This shaft brings the drive from inside a sealed box out to a belt track, and it works in spray at up to 1,500 rpm. Measured from its inner end, a torque limiter with a 12 mm keyed bore sits at 0 to 34 mm, a 12 × 24 × 6 mm bearing at 35 to 41, a 15 × 28 × 7 mm bearing at 88.5 to 95.5 and a 17 mm lip seal at 96.5 to 103.5. Beyond the seal it must drive a toothed belt of 5 mm pitch and 9 mm width, centred at 109.75 mm, at 22 teeth; only 12.5 mm lie free there between two faces. The limiter slips at 4.3 N m at most; it is driven by another belt of 5 mm pitch, on its own 24-tooth pulley centred at 10 mm. The shaft goes in from the belt's end, and 120 are made a year.

A gap of 12.5 mm for a 9 mm belt leaves no room for a pulley hub with a set screw. So the shaft's own head is the pulley: 22 teeth, 11 mm long, cut into the turned blank.

From there the diameters only get smaller, 17, 15 and 12 mm, so seal and bearings can be passed from the belt's end. But a square step from 15 to 17 mm, 1 mm high, would cut the seal's lip on the way in. So the step rises from 15.8 to 17 mm in a polished 25° taper, 1.3 mm long. The lip, about 16 mm wide when free, slides up it and comes to rest at about 98.5 mm, 0.7 mm past its end. The shoulder left at the taper's foot is only 0.4 mm high, too low for the bearing's rounded edge. So the 15 mm seat runs on to 96.5 mm, and a steel ring of 15 × 18 × 1 mm, no wider than the face of the bearing's inner ring, must lie between bearing and step. That ring is asked of the track's designer; it is stuck to the bearing with grease, and centred with a 15 mm plug, before the seal goes in. Between the bearings the shaft is 14.5 mm, just under the seat, so that the closely fitted length stays short. The limiter's seat is a sliding fit with a 4 mm keyway, 20 mm long.

The loads are small. At 4.3 N m the 12 mm end sees 13 MPa in torsion, before the keyway's notch, and the belt pulls with 4.3 N m / 17.5 mm = 246 N. The limiter's belt pulls with 4.3 N m / 19.1 mm = 225 N, 28 mm out from the middle of the 12 mm bearing; that bends the 12 mm end with 6.3 N m, or 37 MPa. Even together, this is far below the 240 MPa or so at which 303 yields. Stainless 303 turns well and keeps the lip seal's track free of rust where spray reaches it. But it can't be hardened and stays under 30 HRC, where a lip seal wants at least 45, and 55 if dirt comes with the spray: the lip would wear a groove and leak. So the 17 mm track and its taper are hard-chromed, which gives them over 60 HRC; all else is masked. The chrome is 0.05 mm thick when the track is plunge-ground to size and the taper polished.

The model, in FreeCAD:

```python
"""Track shaft. Its head is the small pulley of the track's first belt."""

import math
import FreeCAD as App
import Part
from FreeCAD import Vector

LEAD_IN = 0.5
SLIP = 0.02
K5 = 0.01
SEAL_W = 7  # radial shaft seals
B6901 = (12, 24, 6)
B6902 = (15, 28, 7)
PULLEY_X = 130.5
HTD = {5: (0.57, 1.2, 2.2, 1.6, 1.9), 8: (0.69, 1.55, 3.4, 2.6, 3.05)}
PLATE_X = 108.5
PLATE_T = 10
FACE_X = PLATE_X + PLATE_T
SHAFT_TEETH = 22
TRUNNION_X = 50
SHAFT_X = 15


def polar(radius, angle):
    return Vector(radius * math.cos(math.radians(angle)), radius * math.sin(math.radians(angle)), 0)


def section(points):
    """Half the section of a round piece, from points of diameter and z."""
    corners = [Vector(d / 2, 0, z) for d, z in points]
    return Part.Face(Part.makePolygon(corners + corners[:1]))


def pitch_radius(pitch, teeth):
    return teeth * pitch / (2 * math.pi)


def tip_radius(pitch, teeth):
    return pitch_radius(pitch, teeth) - HTD[pitch][0]


def pulley_plan(pitch, teeth):
    """Round HTD grooves, the first on +x."""
    _, _, depth, root, mouth = HTD[pitch]
    tip = tip_radius(pitch, teeth)
    centre, half = Vector(tip - depth + root, 0, 0), math.degrees(math.asin(mouth / tip))
    lip = polar(tip, half) - centre
    touch = math.degrees(math.atan2(lip.y, lip.x) + math.acos(root / lip.Length))
    low, high = centre + polar(root, -touch), centre + polar(root, touch)
    groove = [
        Part.LineSegment(polar(tip, -half), low).toShape(),
        Part.Arc(low, centre - Vector(root, 0, 0), high).toShape(),
        Part.LineSegment(high, polar(tip, half)).toShape(),
        Part.Arc(*[polar(tip, a) for a in (half, 180 / teeth, 360 / teeth - half)]).toShape(),
    ]
    return Part.Face(Part.Wire([edge.rotated(Vector(0, 0, 0), Vector(0, 0, 1), 360 * k / teeth) for k in range(teeth) for edge in groove]))


KEY_L = 20
SPROCKET_KEY = (B6901[0], 13, KEY_L, 4, 2.5)


def key_seat(d, z, length, width, depth):
    """A DIN 6885 A seat, to be cut on the +x side of a shaft."""
    x, y, straight = d / 2 - depth, width / 2, (length - width) / 2
    a, b = Vector(x, -y, z - straight), Vector(x, y, z - straight)
    c, e = Vector(x, y, z + straight), Vector(x, -y, z + straight)
    slot = Part.Wire([
        Part.Arc(a, Vector(x, 0, z - length / 2), b).toShape(),
        Part.LineSegment(b, c).toShape(),
        Part.Arc(c, Vector(x, 0, z + length / 2), e).toShape(),
        Part.LineSegment(e, a).toShape(),
    ])
    return Part.Face(slot).extrude(Vector(d - x, 0, 0))


HEAD_BEARING_X = FACE_X - SEAL_W - 1 - B6902[2]
STEP_X = FACE_X - SEAL_W  # a ring, 1 thick, lies between the head bearing and this step
SEAL_D, RAMP_D, RAMP_L = 17, 15.8, 1.3  # the seal's track and its lead-in of 25 degrees, measured over 0.05 of hard chrome
TRACK_STEPS = ((B6901[0] - SLIP, TRUNNION_X), (B6901[0] + K5, TRUNNION_X + B6901[2]), (B6902[0] - 0.5, HEAD_BEARING_X), (B6902[0] + K5, STEP_X))

points, z = [(0, 0), (TRACK_STEPS[0][0] - 2 * LEAD_IN, 0)], LEAD_IN
for d, x in TRACK_STEPS:
    points += [(d, z), (d, x - SHAFT_X)]
    z = x - SHAFT_X
end = FACE_X + 1 - SHAFT_X  # inside the pulley
points += [(RAMP_D, z), (SEAL_D, z + RAMP_L), (SEAL_D, end), (0, end)]
track_shaft = section(points).revolve(Vector(0, 0, 0), Vector(0, 0, 1), 360)

pulley = pulley_plan(5, SHAFT_TEETH).extrude(Vector(0, 0, PULLEY_X - FACE_X - 1))
pulley.translate(Vector(0, 0, FACE_X + 0.5 - SHAFT_X))
track_shaft = track_shaft.fuse(pulley).removeSplitter()
track_shaft = track_shaft.cut(key_seat(*SPROCKET_KEY))

result = track_shaft
Part.show(result)
```
